An outboard's mounting board stands behind an inflatable hull and is tied to it by stays. This is the lower starboard one; 100 a year.

Coordinates in mm: x to starboard from the centreline, y forward from the stern, z up from the deck. The board lies between y = −48 and −23. The stay passes through it along y at x = 130, z = −126, in a sleeve tapped M10 at its aft end, and takes a washer and an M10 dome nut behind the board. Forward, it hooks into a pad under the hull. The pad's eye runs along x, from 67 to 93, at y = 150, z = −166, with a bore of 10.4. Inboard of the pad, a tube of 10.1 bore on the same axis joins this hook to its opposite number, which ends at x = −5.

The hull's bottom is at z = −150, and its stern is rounded. Thrust pushes or pulls the stay with 162 N along y. Side thrust is estimated to bend it with 14 N m. It works under salt water.

One bent bar does the whole job without a weld under water: 316 stainless, 10 in diameter, which fits the eye, the tube and the M10 nut. The estimated 14 N m on 98 mm³ gives 143 MPa. That is high for this steel, so the bending must be confirmed by test.

From its aft end at y = −60 the bar runs straight through the board to y = 4. It then slopes down to z = −166 by y = 66, which takes it round the stern's underside. From there it runs forward, slightly inboard, and turns in toward the centreline at y = 150.

The hook is long: it passes right through the pad and ends at x = 5, deep in the joining tube, so the tube can carry bending from one hook to the other. All bends have a centreline radius of 20, so one bending die serves. The aft end is threaded M10 over 26, to y = −34, before bending, while the bar is still straight. The thread so ends inside the sleeve, and the bar keeps its full 98 mm³ where it leaves the board.

CAD program (build123d, mm):

```python
"""Lower stay starboard."""

import math
from build123d import *

HALF_T = 75
BOARD_AFT = -48
STAY_X = 130
STAY_ZS = (50, -126)
STAY_D = 10
STAY_BEND = 20
STAY_PAD_X = 80
STAY_PAD_Y = 172
EYE_Z = 16
EYE_L = 26
HOOK_X = 114
STAY_END = 12
HOOK_END = 12  # each upper hook stands out of its eye for a set collar
HOOK_GAP = 10
LOWER_PAD_Y = 150


def tan(a): return math.tan(math.radians(a))


def stay_corners(upper, hand):
    """From the threaded end, forward through the board, to the hook in the pad's eye."""
    z, pad, eye = (STAY_ZS[0], STAY_PAD_Y, EYE_Z) if upper else (STAY_ZS[1], LOWER_PAD_Y, -2 * HALF_T - EYE_Z)
    knee = [] if upper else [(STAY_X - 6, 66, eye)]  # round the stern's underside
    corners = [(STAY_X, BOARD_AFT - STAY_END, z), (STAY_X, 4, z), *knee, (HOOK_X, pad, eye), (STAY_PAD_X - EYE_L / 2 - HOOK_END if upper else HOOK_GAP / 2, pad, eye)]
    return [(hand * x, y, z) for x, y, z in corners]


def bent_line(corners, radius):
    corners, edges = [Vector(c) for c in corners], []
    last = corners[0]
    for before, corner, after in zip(corners, corners[1:], corners[2:]):
        a, b = (corner - before).normalized(), (after - corner).normalized()
        back = radius * tan(a.get_angle(b) / 2)
        edges += [Edge.make_line(last, corner - a * back), Edge.make_tangent_arc(corner - a * back, a, last := corner + b * back)]
    return edges + [Edge.make_line(last, corners[-1])]


upper = False
hand = 1

corners = stay_corners(upper, hand)
with BuildPart() as rod:
    with BuildLine() as path:
        add(bent_line(corners, STAY_BEND))
    with BuildSketch(Plane(origin=corners[0], z_dir=(0, 1, 0))):
        Circle(STAY_D / 2)
    sweep(path=path.wire())

result = rod.part
```
